Needed: the top, front and rear of the cover over each rotor head of a trowelling robot. The two heads are alike but turned by half a turn, and one design should fit both; 40 a year.

Measure from the rotor's axis and from the floor. Two 1.5 mm end walls close the cover, with outer faces 109 mm inboard and 175 mm outboard. They are cut to your section and welded on. Inside, the highest screw heads reach 442 mm. The widest item is a servo mount, 84 mm round, centred 133 mm to one side and 344 mm up; it rises by 8 mm when the head tilts. A handwheel's 28 mm hub turns on the rotor's axis and comes out at the top, with the wheel's underside at 453.5 mm. Cover everything above 170 mm. Wet slurry splashes it, and people knock against it.

Two bends turn one sheet into front, top and rear, with no tool to pay for at 40 a year. I use 1.5 mm 5052-H32, which folds and welds well and, once painted, stands splashes.

One piece fits both heads, since it makes the half turn with its head. The section is the same front and rear, though the servo mount is only on one side, so that the two covers line up. It is 334 mm deep on top and 452 mm at the lower edge, 168 mm above the floor. The sloping sides pass the servo mount with about 10 mm to spare at full tilt. The top is at 452 mm: 8.5 mm above the screw heads inside and 1.5 mm under the handwheel.

The sheet is 281 mm long and fits between the two end walls. A 32 mm hole leaves 2 mm round the turning hub. The bends have a 1.5 mm inner radius. The lower edges stay exposed to hands, so they are broken by 0.3 mm; those at the ends disappear in the welds. The hole's rim is drawn sharp: break it by 0.3 mm too, before painting.

CAD program (FreeCAD, mm):

```python
"""Hood."""

import math
import FreeCAD as App
import Part
from FreeCAD import Vector

ROTOR_X = 315  # each rotor from the middle
BRUSHED = 0.3  # edge break on cut pieces that neither the tumbler nor the mill takes
COVER_T = 1.5
COVER_IN = 206  # inner wall
COVER_OUT = 490  # outer wall
COVER_LOW = 168
COVER_TOP = 452
COVER_FOOT = 226  # half the depth below
COVER_CROWN = 167  # half the depth on top
WHEEL_HOLE = 32


def bends(points, t, r):
    """For each corner: where the bend starts and ends on the outer face, and its centre."""
    found = []
    for a, b, c in zip(points, points[1:], points[2:]):
        come, go = (b - a).normalize(), (c - b).normalize()
        cut = (r + t) * math.tan(come.getAngle(go) / 2)
        start, end = b - come * cut, b + go * cut
        found.append((start, end, start + Vector(0, -come.z, come.y) * (r + t)))
    return found


def sheet_section(corners, t, r, x):
    """The section of a folded sheet, at that x. Its outer face runs through these (y, z) corners, turning left at each."""
    points, inner = [Vector(x, y, z) for y, z in corners], r / (r + t)

    def inward(a, b):
        return Vector(0, a.z - b.z, b.y - a.y).normalize() * t

    first_in = points[0] + inward(*points[:2])
    foot_in = points[-1] + inward(*points[-2:])
    last, last_in = points[0], first_in
    outside, inside = [], []
    for start, end, centre in bends(points, t, r):
        start_in = centre + (start - centre) * inner
        end_in = centre + (end - centre) * inner
        out = ((start + end) * 0.5 - centre).normalize()
        outside += [Part.LineSegment(last, start), Part.Arc(start, centre + out * (r + t), end)]
        inside += [Part.LineSegment(last_in, start_in), Part.Arc(start_in, centre + out * r, end_in)]
        last, last_in = end, end_in
    outside.append(Part.LineSegment(last, points[-1]))
    inside.append(Part.LineSegment(last_in, foot_in))

    lines = outside + [Part.LineSegment(points[-1], foot_in)] + inside[::-1] + [Part.LineSegment(first_in, points[0])]
    return Part.Face(Part.Wire([line.toShape() for line in lines]))


HOOD = [(COVER_FOOT, COVER_LOW), (COVER_CROWN, COVER_TOP), (-COVER_CROWN, COVER_TOP), (-COVER_FOOT, COVER_LOW)]

section = sheet_section(HOOD, COVER_T, COVER_T, COVER_IN + COVER_T - ROTOR_X)
part = section.extrude(Vector(COVER_OUT - COVER_IN - 2 * COVER_T, 0, 0))

# its lower edges; those at the ends are welded
lower = [e for e in part.Edges if e.BoundBox.XLength > 1 and e.BoundBox.ZMax < COVER_LOW + 1]
part = part.makeChamfer(BRUSHED, lower)

part = part.cut(Part.makeCylinder(WHEEL_HOLE / 2, 3 * COVER_T, Vector(0, 0, COVER_TOP - 2 * COVER_T)))

result = part
Part.show(result)
```
